- Joins the two outer fingers of an ROV's gripper into one jaw, while a third finger swings between them.
- Datum: the jaws' pivot axis and the middle finger's mid-plane.
- The outer fingers' inner faces lie 10 mm either side of the mid-plane. Each is 10 mm thick and has a 3.4 mm hole for an M3 × 16 button screw, 22 mm from the pivot.
- The middle finger's edge comes within 6.7 mm of the spacer's axis when the jaws are open.
- If one outer finger meets an object alone, half of the jaw's 16 N m crosses the spacer: 8 N m / 22 mm = 365 N.
- Sea water and grit.
- 60 a year.

The gap sets the length at 20 mm. What remains is how thick to make it and how to hold it.

A diameter of 8 mm leaves 2.7 mm to the middle finger at its closest. With both ends clamped, the bending moment is 365 N × 10 mm = 3.7 N m. An 8 mm bar with a 3 mm bore then sees about 74 MPa, roughly a quarter of what 6061-T6 bears. Acetal would yield at 65.

It is turned from bar and tapped M3 right through, so one tap serves both screws. Each screw spends 10 of its 16 mm in the finger and has 6 mm of thread in the spacer. The end edges have 0.3 mm chamfers, and the piece is anodised against sea water.

The part in FreeCAD (millimetres):

```python
"""Jaw spacer. z runs along its own axis, 22 mm from the jaws' pivot axis, and is 0 at the middle finger's mid-plane."""

import FreeCAD as App
import Part
from FreeCAD import Vector

FINGER_T = 10
FINGER_GAP = 5
SPACER_D = 8


def section(*corners):
    """The half section of a turned piece, from corners (diameter, z) or (diameter, z, chamfer)."""
    points = []
    spots = [Vector(c[0] / 2, 0, c[1]) for c in corners]
    for k, (corner, at) in enumerate(zip(corners, spots)):
        beside = (spots[k - 1], spots[(k + 1) % len(spots)])
        points += [at + (other - at).normalize() * corner[2] for other in beside] if len(corner) > 2 else [at]
    return Part.Face(Part.makePolygon(points + [points[0]]))


SPACER_L = FINGER_T + 2 * FINGER_GAP

spacer = section((SPACER_D, -SPACER_L / 2, 0.3), (SPACER_D, SPACER_L / 2, 0.3), (3, SPACER_L / 2), (3, -SPACER_L / 2)).revolve(Vector(0, 0, 0), Vector(0, 0, 1), 360)  # M3 through

result = spacer
Part.show(result)
```
